Filtered air in a robot vacuum goes from the bin, at the rear, forward to the fan's top inlet. You are designing the underside of that duct. Datum: the floor under the robot's centre, nose toward −y.

- Fan inlet at (−25, −50), opening 28 mm, in a neck 32 mm outside that rises to z 45. A foam ring, 44 mm outside, 32 inside and 5 thick, lies round it on a face at z 42 and should be squeezed by 25 to 30%.
- A hood with 1.6 mm walls will be welded on top. It spans x ±51.5 at its rear face, y 40, and narrows to 44 mm round the fan.
- The bin's seal presses on that rear face from z 44.2 to 58.5, with about 8 N.
- Support posts for 2.2 screws, tops at z 45.6: (−25, −83), (−55.5, 20), (46, 23).
- The roller housing below reaches z 42.

Inside pressure is up to 2 kPa below the room's. 60,000 a year.

The post tops and the foam agree on one level: a plate with its underside at z 45.6 squeezes the ring from 5 to 3.6 mm, or 28%. At roughly 10 kPa on 716 mm² that pushes up with 7 N, which the three screws hold. The fan's neck ends 0.6 mm below the plate.

I mould the plate in ABS, 1.6 mm thick, which suits the weld to the hood. The hole over the fan is 29 mm: larger than the 28 mm inlet, so it does not choke it, and smaller than the ring's 32 mm, so the foam has plate all round.

A rib 1.2 mm high follows the outline just inside the hood's wall, with 0.1 mm of gap, and locates the hood for welding. At the rear a flange turns down 2 mm to z 43.6. Without it the lower edge of the bin's seal, at z 44.2, would hang in the air and leak. It still clears the roller housing by 1.6 mm. Three ears carry the screws outside the air path.

The model, in OpenSCAD:

```openscad
// Duct floor.

$fn = 96;

THIN = 1.6;
RIB = 1.2;
CLEAR_S = 2.4;
FAN_AT = [-25, -50];
FAN_NECK = 32;
DUCT_Z = [45.6, 61];
DUCT_X = 51.5;
DUCT_R = 22;
DUCT_SCREWS = [[-25, -83], [-55.5, 20], [46, 23]];  // the support posts
BAY_Y = 40;

foot = DUCT_Z[0];
top = foot + THIN;
anchors = [[FAN_AT[0], FAN_AT[1] - 15], [-45, DUCT_SCREWS[1][1]], [40, 33]];
eps = 0.01;

function xy(c) = [c[0], c[1]];
function unit(v) = v / norm(v);

// The points of an arc of radius r that rounds corner p between its neighbours a and b.
function rounded(a, p, b, r) =
    let (
        u = unit(a - p),
        v = unit(b - p),
        half = acos(u * v) / 2,
        centre = p + unit(u + v) * r / sin(half),
        start = p + u * r / tan(half) - centre,
        from = atan2(start[1], start[0]),
        sweep = -sign(cross(u, v)) * (180 - 2 * half),
        steps = ceil(abs(sweep) * $fn / 360)
    )
    [for (k = [0 : steps]) centre + r * [cos(from + sweep * k / steps), sin(from + sweep * k / steps)]];

// A face through [x, y] corners; a third number rounds that corner.
module outline(corners) {
    n = len(corners);
    polygon([
        for (i = [0 : n - 1])
            let (c = corners[i])
            each len(c) > 2
                ? rounded(xy(corners[(i + n - 1) % n]), xy(c), xy(corners[(i + 1) % n]), c[2])
                : [c]
    ]);
}

module prism(z0, z1) {
    translate([0, 0, z0])
        linear_extrude(height = z1 - z0)
            children();
}

module bore(d, at) {
    translate([at[0], at[1], foot - eps])
        cylinder(d = d, h = THIN + 2 * eps);
}

module duct_plan(inset = 0) {
    x = FAN_AT[0];
    y = FAN_AT[1];
    slide = inset * 0.6;
    outline([
        [inset - DUCT_X, BAY_Y - inset],
        [inset - DUCT_X, 0, 30],
        [x - DUCT_R + inset, -20, 30],
        [x - DUCT_R + inset, y - DUCT_R + inset, DUCT_R - 2 - inset],
        [x + DUCT_R - inset, y - DUCT_R + inset, DUCT_R - 2 - inset],
        [x + DUCT_R - inset, 6 + slide, 12 + inset],
        [DUCT_X - inset, 33 + slide],
        [DUCT_X - inset, BAY_Y - inset]
    ]);
}

module screw_lug(at, anchor) {
    hull() {
        translate(at) circle(r = 3);
        translate(anchor) circle(r = 5);
    }
}

difference() {
    union() {
        prism(foot, top) {
            duct_plan();
            for (i = [0 : len(DUCT_SCREWS) - 1])
                screw_lug(DUCT_SCREWS[i], anchors[i]);
        }

        // locates the hood
        prism(top - eps, top + RIB)
            difference() {
                duct_plan(THIN + 0.1);
                duct_plan(THIN + 1.2);
            }

        // face for the bin's gasket
        translate([-DUCT_X, BAY_Y - THIN, foot - 2])
            cube([2 * DUCT_X, THIN, 2 + eps]);
    }

    bore(FAN_NECK - 3, FAN_AT);
    for (at = DUCT_SCREWS)
        bore(CLEAR_S, at);
}
```
